A flap hides the power button and USB sockets of a hospital workstation. It lies in a recess 10 mm deep. x runs up from the hinge axis and z out from the recess floor.

- Hinge block, fixed to the floor: 120 mm long, 9 mm thick, 12 mm high. Its axis is 7.5 mm above the floor, with a 3.3 mm hole 10 mm deep in each end.
- Floor: 199 mm wide near the hinge and 220 mm at x = 132. It is free from 24 mm below the axis up to x = 139.5, where a fixed panel starts.
- Sockets: a strip of 106 × 15 mm at x = 45.5, 1.2 mm high. Button: 25 mm across at x = 85.5, 2 mm high.
- A 10 × 3 mm magnet behind the floor at x = 123.5 holds the flap shut.
- It must open past 90° and stay there.
- 100 a year.

Pockets on one side and a smooth face on the other suit printing with the face down on the bed, so the door is painted PETG without supports.

It is 15 mm thick and stands 5 mm out of its recess, so fingers find its edge. In plan it widens from 184 to 208 mm, following the floor. It ends 7 mm short of the fixed panel.

The hinge block sits in a pocket 13 mm deep, which leaves 2 mm of skin in front of it. A 3.1 mm hole from each side takes a pin that is glued in the door and turns in the block.

The lower edge is cut off at 45°. A square corner would lie 10.6 mm from an axis that is only 7.5 mm above the floor, and would jam. As cut, the door opens to about 100° and rests on the block.

A 4 mm pocket clears the button and sockets, and a round one holds the second magnet.

The part in FreeCAD (millimetres):

```python
"""Door."""

import math
import FreeCAD as App
import Part
from FreeCAD import Vector

DOOR_LOW = -108
DOOR_T = 15
DOOR_HINGE = 120
MAGNET = (10, 3)
MAGNET_AT = 23
POWER_AT = -15
PORTS_AT = -55
Y = Vector(0, 1, 0)
Z = Vector(0, 0, 1)

HINGE_AT = Vector(DOOR_LOW + DOOR_T / 2, 0, DOOR_T / 2)


def rounded_outline(inset, z):
    """The door's outline at height z, drawn in by inset."""
    top, low_half, top_half, r = 32, 92, 104, 14
    slope = (top_half - low_half) / (top - DOOR_LOW)
    lean = math.degrees(math.atan(slope))

    def centre(x, side):
        half = low_half + (x - DOOR_LOW) * slope - r * math.hypot(1, slope)
        return Vector(x, side * half, z)

    corners = [
        (centre(DOOR_LOW + r, -1), 180, 270 - lean),
        (centre(top - r, -1), 270 - lean, 360),
        (centre(top - r, 1), 0, 90 + lean),
        (centre(DOOR_LOW + r, 1), 90 + lean, 180),
    ]
    arcs = [Part.makeCircle(r - inset, c, Z, start, end) for c, start, end in corners]
    edges = []
    for arc, following in zip(arcs, arcs[1:] + arcs[:1]):
        edges.append(arc)
        edges.append(Part.makeLine(arc.valueAt(arc.LastParameter),
                                   following.valueAt(following.FirstParameter)))
    return Part.Wire(edges)


def make_door():
    """A flap over the power button and the sockets. z = 0 is the floor of the recess, and x points up; x = 0 lies 100.5 above the hinge axis."""
    door = Part.makeLoft([rounded_outline(0, 0), rounded_outline(3, DOOR_T)], True, True)
    door = door.makeFillet(3, [e for e in door.Edges if abs(e.CenterOfMass.z - DOOR_T) < 0.01])

    # 45 degree bevel under the hinge edge
    bevel = Part.Face(Part.makePolygon([
        Vector(HINGE_AT.x + 1, -110, -1),
        Vector(HINGE_AT.x - 9, -110, 9),
        Vector(HINGE_AT.x - 9, -110, -1),
        Vector(HINGE_AT.x + 1, -110, -1),
    ])).extrude(Y * 220)

    # gap for the hinge
    gap = Part.makeBox(30, DOOR_HINGE + 1, DOOR_T - 1,
                       Vector(HINGE_AT.x - 9 - 15, -(DOOR_HINGE + 1) / 2, -1))

    # pocket over the power button and the sockets
    length = POWER_AT - PORTS_AT + 36
    pocket = Part.makeBox(length, 116, 5,
                          Vector((POWER_AT + PORTS_AT) / 2 - length / 2, -58, -1))
    pocket = pocket.makeFillet(8, [e for e in pocket.Edges if e.BoundBox.ZLength > 4])

    pins = [Part.makeCylinder(3.1 / 2, 40, HINGE_AT + Y * (side * DOOR_HINGE / 2), Y * side)
            for side in (-1, 1)]
    magnet = Part.makeCylinder((MAGNET[0] + 0.2) / 2, MAGNET[1] + 0.2 + 1, Vector(MAGNET_AT, 0, -1))

    for tool in [bevel, gap, pocket, *pins, magnet]:
        door = door.cut(tool)
    return door


result = make_door()
Part.show(result)
```
